A drone is lifted by a carbon tube, 25 mm in diameter, that runs fore and aft above its deck, and this post holds the tube's rear end. From the point on the deck below that end, the tube's axis is 60 mm up, and the 2 mm deck has two 3.4 mm holes, 4 mm to each side and 3 mm further back, reached from below. With its heaviest payload the aircraft weighs 93 N; a jerk of 2.5 g, shared by the two ends of the tube, pulls this post up with about 120 N. It stands in rain and sun, and the yearly need is 120.

The 120 N go from a round socket down to two screws close together. I join them with two upright legs, 4 x 12 mm each, and a 4 mm foot.

The load acts near the middle of the socket, about 10 mm ahead of the legs' centre. Pull gives 1.3 MPa and bending about 6.6 MPa, low for PA12. Sintering makes socket, legs and foot in one piece without a mould.

The socket takes 15 mm of the tube, with a 25.3 mm bore that leaves 0.15 mm all round for adhesive. Its wall is 1.85 mm, and 9 mm of solid material closes its end.

Between the legs the foot rises to a block, 16 mm wide and 9 mm high. It holds two M3 threaded inserts, each pulled with up to 165 N if the foot pries about its rear edge (120 N x 16.5 mm / 6 mm / 2), in holes 6.5 mm deep, so the screws come up from under the deck and nothing shows on top.

CAD program (CadQuery, mm):

```python
"""Handle post, built with z = 0 on the deck's top; +y is aft, and the tube's rear end is at y = 71."""

import cadquery as cq

PLATE_T = 2
DECK_Z = 138  # underside of the deck
DECK_TOP = DECK_Z + PLATE_T

TUBE_D = 25
HANDLE_Z, HANDLE_Y = 200, (-77, 71)
GATE_HALF, GATE_LEG = 14, 4
POST_Y, POST_BOSS = 68, (16, 9)  # the boss on its foot: width and height
POST_SCREWS = [(4, 74), (-4, 74)]
INSERT_L = {2: 3, 2.5: 4, 3: 4, 4: 6, 6: 6}


def gate(y, depth, top):
    """The post's two upright legs, joined by its foot."""
    opening = (
        cq.Workplane("XY", origin=(0, y, GATE_LEG))
        .box(2 * (GATE_HALF - GATE_LEG), depth, top - GATE_LEG, centered=(True, False, False))
    )
    return (
        cq.Workplane("XY", origin=(0, y, 0))
        .box(2 * GATE_HALF, depth, top, centered=(True, False, False))
        .cut(opening)
    )


def make_handle_post():
    axis = HANDLE_Z - DECK_TOP
    boss = (
        cq.Workplane("XY", origin=(0, POST_Y + 6, 0))
        .rect(POST_BOSS[0], 10)
        .extrude(POST_BOSS[1])
        .edges("|Z")
        .fillet(2)
    )
    socket = (
        cq.Workplane("XZ", origin=(0, POST_Y + 12, axis))
        .circle((TUBE_D + 4) / 2)
        .extrude(24)
        .faces("<Y")
        .edges()
        .fillet(0.8)
    )
    bore = (
        cq.Workplane("XZ", origin=(0, HANDLE_Y[1], axis))
        .circle((TUBE_D + 0.3) / 2)
        .extrude(17)
    )
    insert_holes = (
        cq.Workplane("XY")
        .pushPoints(POST_SCREWS)
        .circle((3 + 1) / 2)
        .extrude(INSERT_L[3] + 2.5)
    )
    return gate(POST_Y, 12, axis).union(boss).union(socket).cut(bore).cut(insert_holes)


result = make_handle_post()
```
